Design the 40 mm suction cup for a sheet gripper. It must hold 70 N at -0.7 bar on flat sheet, dry or oiled, from -10 to +35 °C.

Heights rise from the relaxed lip. The sheet is stopped at 1 by a fixed ring, 26.4 mm across, inside the cup. The aluminium foot that carries the cup is 29 mm across from 3 up to a flange at 11; just under the flange, from 9.9, is a groove 27.6 mm across. A metal lid of the same 29 mm continues the foot down to 2.2.

Two half rings close round the outside: 31 mm bore from 7.7 to 10.9, opening to 31.8 mm below 7.2, with their underside at 5. Two 2.5 mm gaps remain between them, and the joint must seal there as well.

Operators replace the cup at the robot. We need 1,000 a year and spares.

Sealing wants a thin wall and 70 N wants a thick one, so the section changes. The lip is a 45° cone 0.8 mm thick, ending in a 40 mm rim. Inside the knee, at 35.6 mm, the root grows to about 3 mm. If the cup works on a 36 mm circle, -0.7 bar gives 1,018 × 0.07 = 71 N. That is a thin margin, to be tested.

The material is 50 Shore A TPU, soft enough to follow sheet and to stretch over the foot.

The collar's bore is 28.6 mm, 0.4 mm under the foot, so it grips by itself where the half rings leave gaps. Its 1.3 mm wall is squeezed to 1 mm under them, or 23 %. A bead at the top drops into the groove and stops the cup from being pulled off.

The mould parts at the middle of the rim, so no flash line crosses the sealing land. The bore narrows upward to the bead, so the core draws out downward.

The model, in OpenSCAD:

```openscad
// Suction pad. Drawn as moulded: the foot stretches the collar and the clamp squeezes it.

$fn = 180;

lead_in = 0.3;
collar_lead_in = 0.5;
flange_z = 11;
foot_d = 29;
bead_groove_d = 27.6;
pad_d = 40;
rim_h = 1.1;
rim_round = 0.3;
cone_d = 38.6;
cone_angle = 45;
collar_d = 31.2;
collar_stretch = 0.4;  // so that it also seals under the clamp's two gaps
bead_h = 1;
pad_round = 0.5;
root_z = 2;
knee_z = 1.5;
knee_round = 1;
knee_d = cone_d - 2 * knee_z / tan(cone_angle);
cone_top_z = rim_h + (cone_d - collar_d) / 2 * tan(cone_angle);

// Corners are [r, z] or, where rounded, [r, z, radius]
pad_outside = [
    [pad_d / 2, 0, rim_round],
    [pad_d / 2, rim_h, rim_round],
    [cone_d / 2, rim_h],
    [collar_d / 2, cone_top_z],
    [collar_d / 2, flange_z - lead_in],
    [collar_d / 2 - lead_in, flange_z],
];
bead_r = (bead_groove_d - collar_stretch) / 2;
collar_r = (foot_d - collar_stretch) / 2;
pad_inside = [
    [bead_r + collar_lead_in, flange_z],
    [bead_r, flange_z - collar_lead_in],
    [bead_r, flange_z - bead_h],
    [collar_r, flange_z - bead_h],
    [collar_r, root_z, pad_round],
    [knee_d / 2, knee_z, knee_round],
    [cone_d / 2, 0, pad_round],
];

function xy(c) = [c[0], c[1]];
function unit(v) = v / norm(v);

// The arc of radius r that rounds corner p between its neighbours a and b
function arc(a, p, b, r, steps = 16) =
    let (
        u = unit(a - p),
        v = unit(b - p),
        half = acos(u * v) / 2,
        centre = p + unit(u + v) * r / sin(half),
        from = p + u * r / tan(half) - centre,
        start = atan2(from[1], from[0]),
        sweep = (cross(u, v) < 0 ? 1 : -1) * (180 - 2 * half)
    )
    [for (i = [0 : steps])
        let (t = start + sweep * i / steps)
        centre + r * [cos(t), sin(t)]];

// A closed outline, rounded where a corner has a fillet
module half_section(corners) {
    n = len(corners);
    polygon([
        for (i = [0 : n - 1])
            let (c = corners[i])
            each len(c) < 3
                ? [c]
                : arc(xy(corners[(i + n - 1) % n]), xy(c), xy(corners[(i + 1) % n]), c[2])
    ]);
}

rotate_extrude()
    half_section(concat(pad_outside, pad_inside));
```
